- Carries a wheel at one end and a belt pulley at the other, on a skid-steered outdoor robot. Four per robot, 200 a year.
- Datum: the middle between its two bearings.
- Bearings: two 6204 (bore 20, width 14), inner faces at ±14 mm.
- Outside each bearing sits a 12 mm long sleeve with a 20 mm bore, from ±28 to ±40.
- Pulley hub and wheel hub are both 30 mm long, from 40 to 70 on their sides, with 19 mm bores and keyways for 6 x 6 x 22 keys.
- Each hub is clamped endwise against its sleeve by a washer and an M8 screw.
- Load: the belt pulls 900 N at the pulley's middle; torque up to 28.4 N m, reversing at every turn. With the robot on two wheels, the ground pushes 304 N up and 243 N sideways on the tread, 90 mm below the axis and 56.5 mm from the datum.
- Speed about 107 rpm. Water and grit outside the seals.

Both ends carry a 30 mm hub with the same bore and key, so I make the axle symmetrical; it can't be fitted the wrong way round.

It is turned from C45. A 26 mm collar, 28 long, sets the bearings apart. The 20 mm journals are ground to k6 in one setting, so both bearings share an axis. At 39 mm the shaft steps down to 19 for the hubs. It ends at 69, 1 mm inside the hub's face, so the washer clamps the hub and not the shaft.

The wheel bends the shaft most: 304 N x 28.5 mm + 243 N x 90 mm = 30.5 N m at the bearing's edge, which is 39 MPa in 20 mm. The keyways are 3.5 deep and leave 15.5 mm; there 28.4 N m gives about 40 MPa of shear, and the wheel at most 70 MPa of bending. C45 bears both easily, reversals included.

The M8 threads are 20 deep. Between thread and keyway floor 2 mm of steel remain, the thinnest place in the piece.

The part in CadQuery (millimetres):

```python
"""Axle. Alike at both ends; z = 0 in its middle."""

import cadquery as cq

BEARING_Z = (2, 44)
BEARING_W = 14
SLEEVE_L = 12
HUB_L = 30
AXLE_D = 20
SEAT_D = 19
AXLE_MID_D = 26
KEY_W = 6
KEY_L = 22
KEY_SINK = 3.5
JOURNAL_D = AXLE_D + 0.01  # k6
HUB_Z = BEARING_Z[1] + BEARING_W + SLEEVE_L


def turned(profile):
    """A round piece about Z from its (diameter, z) corners."""
    return (
        cq.Workplane("XZ")
        .polyline([(d / 2, z) for d, z in profile])
        .close()
        .revolve(360, (0, 0, 0), (0, 1, 0))
    )


AXLE_MID = (BEARING_Z[0] + BEARING_Z[1] + BEARING_W) / 2
AXLE_HALF, KEY_AT, AXLE_THREAD = HUB_Z + HUB_L - 1 - AXLE_MID, HUB_Z + HUB_L / 2 - AXLE_MID, 20

seat, step, shoulder = SEAT_D - 0.03, HUB_Z - 1 - AXLE_MID, BEARING_Z[1] - AXLE_MID
end = [(AXLE_MID_D, shoulder), (JOURNAL_D, shoulder), (JOURNAL_D, step - 1), (seat, step), (seat, AXLE_HALF - 0.7), (seat - 1.4, AXLE_HALF),
       (8, AXLE_HALF), (8, AXLE_HALF - AXLE_THREAD), (6.8, AXLE_HALF - AXLE_THREAD), (6.8, AXLE_HALF - AXLE_THREAD - 4), (0, AXLE_HALF - AXLE_THREAD - 6)]
keyways = (
    cq.Workplane("YZ")
    .workplane(offset=SEAT_D / 2 - KEY_SINK)
    .pushPoints([(0, KEY_AT), (0, -KEY_AT)])
    .slot2D(KEY_L, KEY_W, 90)
    .extrude(10)
)
axle = turned(end + [(d, -z) for d, z in end[::-1]]).cut(keyways)

result = axle
```
